A toy robot's right leg is made of two halves; this is the inner one, which closes the calf.

Measure from the crank pin at the top of the leg and from the seam between the halves. The outer half has three hexagonal sockets for 2.4 mm pegs, gripping 3.8 deep: 17.5 forward/56.5 down, 10.5/61 and 3.5/60. The foot turns on a 3.8 pivot, 8.8 forward and 80.5 down, which ends 17.4 inboard of the seam; its 5 mm collar ends at 14.9. The foot is 31 wide and rises 11.4 above the pivot. Two stops on it, 5 wide, meet the leg's underside 13.9 above the pivot, and let the toe go 1 degree up and 3 down.

A sliding strip, 3.4 by 2 mm with its flat side toward the leg, runs down 18.6 inboard of the seam and needs a guide 8.8 forward and 61 down. It is threaded in from above. Down to 58, another sensor swings past 5.8 inboard of the seam. Two 1 mm leads leave the leg 3 behind and 51.3 down, and must be held.

It falls on hard floors. 100,000 a year.

The passing sensor sets the form. The shell starts about 49 mm down, covers only the calf and is 5.3 mm deep, which leaves 0.5 mm. With 1.7 mm walls in moulded ABS it should stand the falls.

Three pegs press into the outer half, so the leg closes without screws. Where the leads come out, a notch 0.9 deep pinches the 1 mm leads against the other half.

Below, the shell widens into one ear of a fork that arches over the foot. The ear is 1.4 mm thick, with a 4.0 hole for the pivot. It goes on sideways as the halves close, so the pivot needs no separate pin.

The strip's guide is an eye on an arm from the shell, just below the other sensor's path. Its throat is 3.7 by 2.3 mm, 0.3 over the strip, and it opens upward as a funnel so that a child can thread it. A slide in the mould forms it.

The model, in FreeCAD:

```python
"""Right leg inner. Short and shallow, so that the other sensor swings past it.
The origin is the crank pin, on the seam; x runs backward, y up and z inboard."""

import FreeCAD as App
import Part
from FreeCAD import Vector
import math
from itertools import accumulate

SHELL = 1.7
DRAFT = 1.0
RIB_DRAFT = 0.6
RUN = 0.2
LEAD = 0.3  # lead-in chamfer
PEG_D = 2.4
PEG_L = 3.8

LEAD_D = 1.0
LEG_SENSOR_X = -4.2
LEG_SENSOR_W = 3.4
LEG_SENSOR_T = 2
SEAM = 22.8  # each leg's halves meet in this plane
ANKLE_AT, EYE_T = (-8.8, -80.5), 1.4
EYE_AT = (ANKLE_AT[0], -61)  # over the ankle; the leg sensor is the strip that slides here
SHIN = [(-25, -60), (-21, -68), (-16, -76), (-4, -78), (6, -75), (9.3, -66), (7.5, -57), (3, -51.3)]
SHIN_CROWN = [(-18, -58), (-15.5, -64), (-12, -68), (-5, -69), (-1, -68), (1, -65), (0.7, -61.5), (-1, -59.3)]
CALF = [(-24, -52), *SHIN, (-5, -51), (-15, -49)]
CALF_CROWN = [(-17.3, -56.3), *SHIN_CROWN, (-6, -58), (-13, -56)]
CALF_DEPTH = 5.3
LEG_PEGS, LEG_WIRE_AT = [(-17.5, -56.5), (-10.5, -61), (-3.5, -60)], (3, -51.3)
ARCH, FORK_T = [(0, 14.1), (10.7, 10.4), (15.7, 0), (16.1, -8)], 1.4  # inside of the fork, from the ankle
FORK = [(-16, 17), (-12.5, 7), (-1.6, -10, 6), (8.8, -1, 9), (14, 17)]
FORK_BAND, FORK_BAND_H = (-0.9, 1.3), 0.25  # a raised band crosses each ear at the pivot
PIVOT_D = 3.8


def shape(corners, height=0, inset=0.0):
    """The edges of a convex polygon, counterclockwise; a third number rounds that corner."""
    points = [Vector(*corner[:2], height) for corner in corners]
    bends = []
    for o, p, q, corner in zip(points[-1:] + points[:-1], points, points[1:] + points[:1], corners):
        u, v = (o - p).normalize(), (q - p).normalize()
        half, inward = u.getAngle(v) / 2, (u + v).normalize()
        tip = p + inward * (inset / math.sin(half))
        radius = corner[2] - inset if len(corner) > 2 else 0
        reach = radius / math.tan(half)
        bends.append((tip + u * reach, tip + inward * (radius / math.sin(half) - radius), tip + v * reach))
    edges = []
    for before, (start, middle, end) in zip(bends[-1:] + bends[:-1], bends):
        edges.append(Part.makeLine(before[2], start))
        if (end - start).Length > 1e-6:
            edges.append(Part.Arc(start, middle, end).toShape())
    return edges


def drafted(corners, height, taper):
    """The solid on such a polygon, with draft on its sides."""
    low, high = shape(corners), shape(corners, height, height * math.tan(math.radians(taper)))
    faces = [Part.Face(Part.Wire(low)), Part.Face(Part.Wire(high))]
    for a, b in zip(low, high):
        a0, a1 = [vertex.Point for vertex in a.Vertexes]
        b0, b1 = [vertex.Point for vertex in b.Vertexes]
        if isinstance(a.Curve, Part.Circle):
            turn = math.degrees(a.LastParameter - a.FirstParameter)
            faces += Part.makeLine(a0, b0).revolve(a.Curve.Center, a.Curve.Axis, turn).Faces
        else:
            faces.append(Part.Face(Part.makePolygon([a0, a1, b1, b0, a0])))
    return Part.Solid(Part.Shell(faces))


def slot(a, b, width, depth):
    a, b = Vector(*a), Vector(*b)
    along = (b - a).normalize() * (width / 2)
    side = Vector(-along.y, along.x, 0)
    outline = Part.Wire([
        Part.makeLine(a - side, b - side),
        Part.Arc(b - side, b + along, b + side).toShape(),
        Part.makeLine(b + side, a + side),
        Part.Arc(a + side, a - along, a - side).toShape(),
    ])
    return Part.Face(outline).extrude(Vector(0, 0, depth))


def peg(d, length, at):
    """A straight peg, down from the seam, with a chamfered tip."""
    profile = [(0, 0), (d / 2, 0), (d / 2, LEAD - length), (d / 2 - LEAD, -length), (0, -length), (0, 0)]
    half = Part.Face(Part.makePolygon([Vector(at[0] + r, at[1], z) for r, z in profile]))
    return half.revolve(Vector(*at), Vector(0, 0, 1), 360)


def inset(points, by):
    """The points of a closed outline, moved inward."""
    around = list(zip(points[-1:] + points[:-1], points, points[1:] + points[:1]))
    sense = math.copysign(1, sum(p[0] * q[1] - q[0] * p[1] for _, p, q in around))
    ways = [((Vector(*p) - Vector(*o)).normalize() + (Vector(*q) - Vector(*p)).normalize()).normalize() for o, p, q in around]
    return [(p[0] - sense * by * way.y, p[1] + sense * by * way.x) for p, way in zip(points, ways)]


def curve(points, height, spaced_as):
    """A smooth closed curve through the points."""
    knots = [0, *accumulate(math.dist(p, q) for p, q in zip(spaced_as, spaced_as[1:] + spaced_as[:1]))]
    spline = Part.BSplineCurve()
    spline.interpolate(Points=[Vector(*p, height) for p in points], PeriodicFlag=True, Parameters=knots)
    return Part.Wire([spline.toShape()])


def pillow(rim, crown, depth, wall=0.0, fullness=2.0, sweep=82):
    """Sections of a smooth dome that rises from the outline rim to the flat outline crown, with draft all the way.
    With wall they are those of the room inside it."""
    start, height = inset(rim, wall) if wall else rim, depth - wall
    end = inset(crown, wall * math.cos(math.radians(sweep))) if wall else crown
    turns = [math.radians(sweep) * k / 200 for k in range(201)]
    ups = [(math.sin(t) / math.sin(turns[-1])) ** (2 / fullness) for t in turns]
    ins = [(1 - math.cos(t) ** (2 / fullness)) / (1 - math.cos(turns[-1]) ** (2 / fullness)) for t in turns]
    reaches = [math.dist(p, q) for p, q in zip(rim, crown)]
    lean, tall = min(0.2, 0.04 * depth / min(reaches)), max(1, 0.6 * depth / max(reaches))
    profile = [(lean * up + (1 - lean) * way, up) for way, up in zip(ins, ups)]
    run = [0, *accumulate(math.hypot(p[0] - q[0], tall * (p[1] - q[1])) for p, q in zip(profile, profile[1:]))]
    sections = []
    for k in range(8):
        way, up = min(zip(run, profile), key=lambda row: abs(row[0] - run[-1] * k / 7))[1]
        points = [(p[0] + (q[0] - p[0]) * way, p[1] + (q[1] - p[1]) * way) for p, q in zip(start, end)]
        sections.append(curve(points, height * up, rim))
    return sections


def dome(*sizes, **options):
    """The solid through a pillow's sections."""
    return Part.makeLoft(pillow(*sizes, **options), True, False, False, 8)


def arch(grown=0.0):
    """The room under the fork on one side of the seam, drawn across the leg."""
    top, shoulder, pivot, foot = [
        Vector(-60, ANKLE_AT[1] + z + grown * up, x + grown * out)
        for (x, z), (out, up) in zip(ARCH, ((0, 1), (0.7, 0.7), (1, 0.15), (1, 0)))
    ]
    spline = Part.BSplineCurve()
    spline.interpolate(Points=[top, shoulder, pivot, foot], InitialTangent=Vector(0, -0.06, 1), FinalTangent=Vector(0, -1, 0.04))
    rest = Part.makePolygon([foot, Vector(-60, -120, foot.z), Vector(-60, -120, 0), top])
    return Part.Face(Part.Wire([spline.toShape(), *rest.Edges])).extrude(Vector(120, 0, 0))


def lead_notch():
    """The leads come out at the top of the calf, where the two halves pinch them."""
    y, z = LEG_WIRE_AT
    return slot((y - 0.8, z - 1.5), (y + 0.8, z + 2), 3.2, 0.9 * LEAD_D)


def sensor_eye():
    """The leg sensor slides through this eye, which is a funnel from above."""
    (y, z), x = EYE_AT, SEAM + LEG_SENSOR_X
    half, flat = LEG_SENSOR_W / 2 + 0.15, LEG_SENSOR_T / 2 + 0.15
    mouths = [(half + 1.3, flat + 0.7, EYE_T / 2 + 0.1), (half, flat, 0.4 - EYE_T / 2), (half, flat, -EYE_T)]

    sides = Part.makePolygon([Vector(y - 5, z, x), Vector(y - 5.5, z, 2), Vector(y + 5.5, z, 2), Vector(y + 5, z, x)])
    top = Part.Ellipse(Vector(y + 5, z, x), Vector(y, z, x + 3.4), Vector(y, z, x)).toShape(0, math.pi)
    profile = Part.Face(Part.Wire([*sides.Edges, top]))
    eye = profile.extrude(Vector(0, EYE_T, 0)).fuse(profile.extrude(Vector(0, -EYE_T, 0))).removeSplitter()

    corners = [
        Vector(-30, z + way * (EYE_T / 2 + lean), up)
        for way, lean, up in ((-1, 0.2, 0), (1, 0.2, 0), (1, -0.08, 25), (-1, -0.08, 25))
    ]
    eye = eye.common(Part.Face(Part.makePolygon(corners + corners[:1])).extrude(Vector(30, 0, 0)))

    sections = []
    for w, h, up in mouths:
        mouth = Part.Wire(shape([(y + i * w, x + j * h, 0.3) for i, j in ((-1, -1), (1, -1), (1, 1), (-1, 1))]))
        sections.append(mouth.rotated(Vector(0, 0, 0), Vector(1, 0, 0), 90).translated(Vector(0, z + up, 0)))
    return eye.cut(Part.makeLoft(sections, True, True))


y, z = ANKLE_AT
fork = arch(FORK_T + FORK_BAND_H)
fork = fork.common(Part.makeBox(120, FORK_BAND[1] - FORK_BAND[0], 10, Vector(-60, z + FORK_BAND[0], 10)))
fork = fork.fuse(arch(FORK_T))
fork = fork.common(drafted([(y + dy, z + dz, *radius) for dy, dz, *radius in FORK], 20, 2 * DRAFT))

room = dome(CALF, CALF_CROWN, CALF_DEPTH, wall=SHELL)
for at in LEG_PEGS:
    room = room.cut(Part.makeCone(3.4 / 2, 3.4 / 2 + 10 * math.tan(math.radians(RIB_DRAFT)), 10, Vector(*at)))

part = dome(CALF, CALF_CROWN, CALF_DEPTH)
part = part.fuse(fork)
part = part.fuse(sensor_eye())
part = part.cut(room)
part = part.cut(arch())
for at in LEG_PEGS:
    part = part.fuse(peg(PEG_D, PEG_L, at))
part = part.cut(lead_notch())
part = part.cut(Part.makeCylinder((PIVOT_D + RUN) / 2, 8, Vector(*ANKLE_AT, 12)))

result = part
Part.show(result)
```
